This part carries a drone's video board and camera on four rubber dampers, so that rotor shake stays out of the picture. Measure from the middle of the four motors, at the frame's underside, nose to -x, in mm.

The dampers, at (-20.8, ±12.8) and (15.6, ±12.8), have 2.2 necks that take a sheet from 12 to 13.2 high. The video board's underside lies at 13.2, centred on x = -2.6, with M2 nuts on a 25.5 square. These are 2.7 across and stand 0.8 below the board; a 20 mm square shield hangs 2 below it.

The camera is 13.4 wide, with M2 threads in its sides at (-30.3, height 14.8), and its back is 4 behind them. The pilot tilts it by hand from 15 to 45 degrees up; it must stay put and go no further. Canopy legs, 4 thick, stand at (-26.8, ±10.5) and (21.6, ±10.5). Posts rise from the deck below to 13.2 and stop the cradle's sway after 0.6 to 0.7: they are 1.2 long and 2.2 wide at (-21.3, ±3.7), 2.4 long and 1.6 wide at (15.2, ±8.2). Canopy ribs over (-20, ±9.5), with their undersides at 13.8, stop it from lifting off.

Board and camera weigh 8 g, or 1.6 N in a hard landing. We build 10,000 a year.

With only 1.6 N to carry, stiffness and low weight matter more than strength, so the cradle is an open frame 1.2 mm thick in PA6-GF30. That is also the thickness the damper necks take. A 21.6 mm window lets the shield hang through with 0.8 mm to spare on each side.

Under each board hole the frame thickens to 1.8 mm, in a boss 4.5 mm across. A recess of 2.9 mm in its top takes the board's nut and locates the board.

Two cheeks, 0.9 mm thick at the screws and 13.4 mm apart at the frame, hold the camera. They are thin enough for the side screws to pull them against it, and that friction holds the angle. A rib inside each cheek has two faces that meet the camera's back, one at 15 degrees and one at 45.

The piece is injection moulded, parted through the frame. The pivot holes lie across the draw, so each cheek needs a slide. With upright sides the cheeks and ribs would drag in the mould over their 5.6 and 7 mm of height, so these sides lean by 0.5 degree. That opens the gap between the cheeks to 13.5 mm at the top, which the side screws close.

The part in build123d (millimetres):

```python
"""Cradle."""

import math
from build123d import *

SIDES = (-1, 1)  # left, right
M2_CLEAR = 2.2
STACK_X, STACK_PITCH = -2.6, 25.5
BOARD_HOLES = [(a * STACK_PITCH / 2, b * STACK_PITCH / 2) for a in SIDES for b in SIDES]
VIDEO_HOLES = [(STACK_X + x, y) for x, y in BOARD_HOLES]
BOSS_D = 4
DAMPER_X, DAMPER_Y = 18.2, 12.8  # from the stack's centre
DAMPERS = [(STACK_X + a * DAMPER_X, b * DAMPER_Y) for a in SIDES for b in SIDES]
CRADLE_Z, CRADLE_T, CRADLE_BOSS_Z = 12, 1.2, 11.4
CRADLE_TOP = CRADLE_Z + CRADLE_T
CRADLE = [(-20, 5.4), (-24.6, 5.4), (-24.6, 7.6), (-21.8, 7.6, 0.5), (-21.2, 10.2, 0.5), (-23.6, 12.8, 1.2), (-21, 15.8, 0.8), (-17.6, 13.4, 1), (-14, 13), (-12, 12.4, 1),
          (7, 12.4, 1), (9, 13), (12.4, 13.4, 1), (15.8, 15.8, 0.8), (18.6, 12.8, 1.2), (16.2, 9.6, 1.2), (13.4, 9.6, 0.3), (13.4, 7.2, 0.5), (11.4, 6, 0.5)]
CRADLE_WINDOW, CHEEK_T, CHEEK_R, CHEEK_END = 21.6, 0.9, 2.8, -18.2
DAMPER_NECK_D = 2.2
EYELET_D = 2.7
EYELET_DROP = 0.8
PIVOT_X = -30.3
PIVOT_Z = 14.8
TILT_MIN = 15
TILT_MAX = 45
CAMERA_W = 13.4
CAMERA_BACK = 4
STOP_Z, STOP_W = (9.6, 16.6), 1.4  # ribs that end the tilt
CHEEK_DRAFT = 0.5  # degrees, on the sides of cheeks and ribs


def outline(points):
    """A face through (x, y) or (x, y, corner radius)."""
    if sum(a[0] * b[1] - a[1] * b[0] for a, b in zip(points, [*points[1:], points[0]])) < 0:
        points = points[::-1]
    corners, edges, ends = [Vector(*p[:2]) for p in points], [], []
    for k, p in enumerate(points):
        here = corners[k]
        if len(p) < 3 or not p[2]:
            ends.append((here, here, None))
            continue
        a, b = (corners[k - 1] - here).normalized(), (corners[(k + 1) % len(points)] - here).normalized()
        half = math.acos(a.dot(b)) / 2
        ends.append((here + a * (p[2] / math.tan(half)), here + b * (p[2] / math.tan(half)), here + (a + b).normalized() * (p[2] / math.sin(half) - p[2])))
    for (start, end, middle), following in zip(ends, ends[1:] + ends[:1]):
        if middle is not None:
            edges.append(Edge.make_three_point_arc(start, middle, end))
        edges.append(Edge.make_line(end, following[0]))
    return Face(Wire(edges))


def both_sides(half):
    """A plan outline from its right half."""
    return [*half, *[(p[0], -p[1], *p[2:]) for p in reversed(half) if p[1]]]


def side_view(points, y=0):
    return Plane.XZ.offset(-y) * outline(points)


def stop_rib():
    """The side view of the rib that the camera's back meets at either end of its tilt."""
    face = lambda tilt, z: (PIVOT_X + (CAMERA_BACK + (z - PIVOT_Z) * math.sin(math.radians(tilt))) / math.cos(math.radians(tilt)), z)
    middle, reach = math.radians(TILT_MIN + TILT_MAX) / 2, CAMERA_BACK / math.cos(math.radians(TILT_MAX - TILT_MIN) / 2)
    low, high = face(TILT_MIN, STOP_Z[0]), face(TILT_MAX, STOP_Z[1])
    return [low, (PIVOT_X + reach * math.cos(middle), PIVOT_Z - reach * math.sin(middle)), high, (high[0] + 0.9, high[1]), (high[0] + 1, CRADLE_Z), (low[0] + 1.3, low[1])]


inner = CAMERA_W / 2
with BuildPart() as cradle:
    with BuildSketch(Plane.XY.offset(CRADLE_Z)):
        add(outline(both_sides(CRADLE)))
        with Locations((STACK_X, 0)):
            RectangleRounded(CRADLE_WINDOW, CRADLE_WINDOW, 1, mode=Mode.SUBTRACT)
    extrude(amount=CRADLE_T)
    with BuildSketch(Plane.XY.offset(CRADLE_BOSS_Z)):  # bosses under the video unit
        with Locations(*VIDEO_HOLES):
            Circle(BOSS_D / 2 + 0.25)
    extrude(amount=CRADLE_TOP - CRADLE_BOSS_Z)
    with Locations(*[(x, y, CRADLE_TOP) for x, y in VIDEO_HOLES]):  # they locate its nuts
        Cylinder(EYELET_D / 2 + 0.1, 2 * (EYELET_DROP + 0.15), mode=Mode.SUBTRACT)
    # Cheeks that clamp the camera, and the ribs that end its tilt
    back = stop_rib()[3]
    cheek = [(PIVOT_X - CHEEK_R, CRADLE_Z, 2), (PIVOT_X - CHEEK_R + 0.2, PIVOT_Z + CHEEK_R, 2.4), (back[0] - 2, PIVOT_Z + CHEEK_R, 1), back, (CHEEK_END, CRADLE_TOP), (CHEEK_END, CRADLE_Z)]
    # Their sides lean by the draft, so that the gap for the camera opens upward; lines of (y, z)
    slope, ends = math.tan(math.radians(CHEEK_DRAFT)), (STOP_Z[0] - 1, PIVOT_Z + CHEEK_R + 1)
    inside = [(inner + (z - CRADLE_Z) * slope, z) for z in ends]
    outside = [(inner + CHEEK_T - (z - PIVOT_Z) * slope, z) for z in reversed(ends)]
    rib_side = [(y - STOP_W, z) for y, z in reversed(inside)]
    for side in SIDES:
        for view, flanks in ((cheek, inside + outside), (stop_rib(), inside + rib_side)):
            with BuildPart():
                extrude(side_view(view), CAMERA_W, dir=(0, side, 0))
                extrude(Plane.YZ.offset(2 * PIVOT_X) * outline([(side * y, z) for y, z in flanks]), -2 * PIVOT_X, dir=(1, 0, 0), mode=Mode.INTERSECT)
    with BuildSketch(Plane.XZ):
        with Locations((PIVOT_X, PIVOT_Z)):
            Circle(M2_CLEAR / 2)
    extrude(amount=CAMERA_W, both=True, mode=Mode.SUBTRACT)
    with BuildSketch():
        for places, d in ((VIDEO_HOLES, M2_CLEAR), (DAMPERS, DAMPER_NECK_D)):
            with Locations(*places):
                Circle(d / 2)
    extrude(amount=CRADLE_TOP, mode=Mode.SUBTRACT)

result = cradle.part
```
